Design the shaft of a 5000 rpm servo motor, 6,000 a year. Its datum is the mounting plane. In front of it stands a standard end, 19 j6 x 40 mm, with a 6x6x25 key level with the tip and an M6 thread in its face. Behind it, in order, come room for a 20x35x5 lip seal from 1.5 mm, left empty in this motor; a 20 mm bore bearing from 8.5 to 22.5 mm, fixed both ways; a rotor core with end rings, 24 mm bore, from 27.7 to 112.2 mm, on a low key 6x4x50; a brake hub, 22 mm bore, from 118 to 134 mm, on a key 6x6x14; a 17 mm bore bearing from 172 to 184 mm; and at 185 mm an encoder stub with a 1:10 taper, 9.25 mm at its large end and 10 mm long, drawn in by an M4 screw. A belt pulls 480 N at the middle of the shaft end, and the torque peaks at 19.8 N m.

The seats fall in steps from a 28 mm collar: 24, 22 and 17 mm rearward, 20 and 19 mm forward. Rotor, hub and rear bearing slide on from the rear, each past seats smaller than its own, and the front bearing comes from the front. C45 bar is turned, its keyways are milled and the seats are ground.

The front bearing is held between the collar and a retaining ring. The ring's groove is 19 mm across and sees 480 N × 28.5 mm = 13.7 N m, or 20 MPa in bending, with 15 MPa in torsion at peak. That leaves a wide margin for notches in C45.

Core and hub seats are ground 0.04 and 0.02 mm over their bores. All three key seats lie on one line. The taper socket is 11.5 mm deep, so the 10 mm stub seats on its cone and not on its end.

The part in build123d (millimetres):

```python
"""Shaft."""

import math
from build123d import *

SHAFT_D, SHAFT_OUT = 19, 40  # IEC 60072-1 shaft end 19 j6 x 40
SHAFT_RELIEF = (1.3, 0.2)  # the wheel's run-out at the shoulder: wide, deep
KEY, KEY_SEAT, KEY_L = 6, 3.5, 25  # DIN 6885 key 6 x 6
END_TAP, END_CENTRE = (18, 5, 21), 7.2  # M6 in the shaft end: thread depth, drill, drill depth; its 60 degree centre
JOINT = 180
SPIGOT_L = 4.5
FRONT_BEARING, FRONT_AT = (20, 47, 14), 8.5
SHAFT_GROOVE = (19, 1.3)
SHEET = 0.35
SHEETS = 217
STACK_AT = 32
STACK = SHEETS * SHEET
ROWS = 3
PACK_SHEETS = 51
ROTOR_SHEET = 0.5
PACK_L = PACK_SHEETS * ROTOR_SHEET
CORE_AT = STACK_AT + (STACK - ROWS * PACK_L) / 2
CORE_END = CORE_AT + ROWS * PACK_L
CORE_BORE = 24
CORE_KEY_SEAT = 2.5
CORE_KEY_L = 50
BALANCE_T = 4
COLLAR_D = 28
PRESS = 0.04
BEARING_PRESS = 0.01
KEY_PRESS = 0.03
PAD_H = 6
WALL_AT = JOINT - SPIGOT_L
REAR_BEARING = (17, 40, 12)
REAR_AT = 172
BRAKE_L = 29.5
BRAKE_END = WALL_AT - PAD_H
BRAKE_AT = BRAKE_END - BRAKE_L
AIR_GAP = 0.2  # between the brake's armature and its magnet, with the brake on
ARMATURE_T = 5.8
ARMATURE_AT = BRAKE_AT - AIR_GAP - ARMATURE_T
HUB_SEAT, BRAKE_HUB_L, HUB_KEY_L = 22, 16, 14
BRAKE_HUB_AT = ARMATURE_AT - BRAKE_HUB_L
SHAFT_END, TAPER_D, TAPER_L, TAPER = 185, 9.25, 10, 0.1
CENTRE_TAP = (20, 3.3, 23)
DOWN = (Align.CENTER, Align.CENTER, Align.MAX)


def outline(corners):
    """A face from corners (x, y) or (x, y, radius)."""
    points = [Vector(c[0], c[1]) for c in corners]
    runs = []
    for k, (corner, here) in enumerate(zip(corners, points)):
        radius = corner[2] if len(corner) > 2 else 0
        back, on = (points[k - 1] - here).normalized(), (points[(k + 1) % len(points)] - here).normalized()
        half = math.radians(back.get_angle(on)) / 2
        reach = radius / math.tan(half)
        crown = here + (back + on).normalized() * radius * (1 / math.sin(half) - 1) if radius else None
        runs.append((here + back * reach, crown, here + on * reach))
    edges = []
    for (start, crown, end), (following, _, _) in zip(runs, runs[1:] + runs[:1]):
        if crown is not None:
            edges.append(Edge.make_three_point_arc(start, crown, end))
        if (following - end).length > 1e-6:
            edges.append(Edge.make_line(end, following))
    face = Face(Wire(edges))
    return face if face.normal_at().Z > 0 else -face


def turned(profile):
    """A profile of corners (r, z) or (r, z, radius), revolved about z."""
    with BuildPart(mode=Mode.PRIVATE) as part:
        revolve(Plane.XZ * outline(profile), Axis.Z)
    return part.part


def ring(inner_d, outer_d, start, end):
    return turned([(inner_d / 2, start), (outer_d / 2, start), (outer_d / 2, end), (inner_d / 2, end)])


def drilled(d, depth, drill_d=None, drill_depth=None, point=140):
    """A blind hole down from z = 0: d to depth, then the drill's own diameter and point."""
    drill_d, drill_depth = drill_d or d, drill_depth or depth
    tip = drill_depth + drill_d / 2 / math.tan(math.radians(point / 2))
    step = [(drill_d / 2, -depth), (drill_d / 2, -drill_depth)] if drill_d < d else []
    return turned([(0, 0), (d / 2, 0), (d / 2, -depth), *step, (0, -tip)])


def lean(depth, angle=1):
    return depth * math.tan(math.radians(angle))


def shaft_profile():
    """(r, z) from the drive end: extension up to its shoulder in the mounting plane, seal land and front bearing, collar, core, brake hub, rear bearing."""
    out, front, collar, core, hub, neck, rear = (d / 2 for d in (
        SHAFT_D, FRONT_BEARING[0] + BEARING_PRESS, COLLAR_D, CORE_BORE + PRESS, HUB_SEAT + PRESS / 2, HUB_SEAT - 0.5, REAR_BEARING[0] + BEARING_PRESS))
    shoulder, core_at, core_end = FRONT_AT + FRONT_BEARING[2], CORE_AT - BALANCE_T, CORE_END + BALANCE_T + 1
    hub_end = BRAKE_HUB_AT + BRAKE_HUB_L
    return [(out - 0.5, -SHAFT_OUT), (out, 0.5 - SHAFT_OUT), (out, 0), (front, 0), (front, shoulder), (collar - 0.5, shoulder), (collar, shoulder + 0.5),
            (collar, core_at), (core, core_at), (core, core_end), (core - 0.25, core_end + 1), (core - 0.25, BRAKE_HUB_AT), (hub, BRAKE_HUB_AT), (hub, hub_end), (neck, hub_end + 1),
            (neck, REAR_AT), (rear, REAR_AT), (rear, SHAFT_END - 0.5), (rear - 0.5, SHAFT_END)]


SOCKET_L = TAPER_L + 1.5
KEY_SEATS = [  # floor, middle and length; the first is open at the shaft's end
    (SHAFT_D / 2 - KEY_SEAT, KEY_L / 2 - SHAFT_OUT - KEY / 2, KEY_L + KEY),
    (CORE_BORE / 2 - CORE_KEY_SEAT, (CORE_AT + CORE_END) / 2, CORE_KEY_L),
    (HUB_SEAT / 2 - KEY_SEAT, BRAKE_HUB_AT + BRAKE_HUB_L / 2, HUB_KEY_L)]

with BuildPart() as part:
    add(turned([(0, -SHAFT_OUT), *shaft_profile(), (0, SHAFT_END)]))
    add(ring(SHAFT_GROOVE[0], COLLAR_D, FRONT_AT - SHAFT_GROOVE[1], FRONT_AT), mode=Mode.SUBTRACT)
    add(ring(SHAFT_D - 2 * SHAFT_RELIEF[1], COLLAR_D, -SHAFT_RELIEF[0], 0), mode=Mode.SUBTRACT)
    with Locations(Location((0, 0, -SHAFT_OUT), (180, 0, 0))):
        add(drilled(6, *END_TAP), mode=Mode.SUBTRACT)
        Cone(END_CENTRE / 2 - lean(2, 30), END_CENTRE / 2, 2, align=DOWN, mode=Mode.SUBTRACT)
    with Locations((0, 0, SHAFT_END)):
        add(drilled(4, *CENTRE_TAP), mode=Mode.SUBTRACT)
        Cone(TAPER_D / 2 - 0.5, TAPER_D / 2 + 0.35, 1.5, align=DOWN, mode=Mode.SUBTRACT)
        Cone((TAPER_D - TAPER * SOCKET_L) / 2, TAPER_D / 2, SOCKET_L, align=DOWN, mode=Mode.SUBTRACT)
    for floor, middle, length in KEY_SEATS:
        with BuildSketch(Plane.ZX.offset(floor)):
            with Locations((middle, 0)):
                SlotCenterToCenter(length - KEY, KEY - KEY_PRESS)  # P9
        extrude(amount=KEY, mode=Mode.SUBTRACT)

result = part.part
```
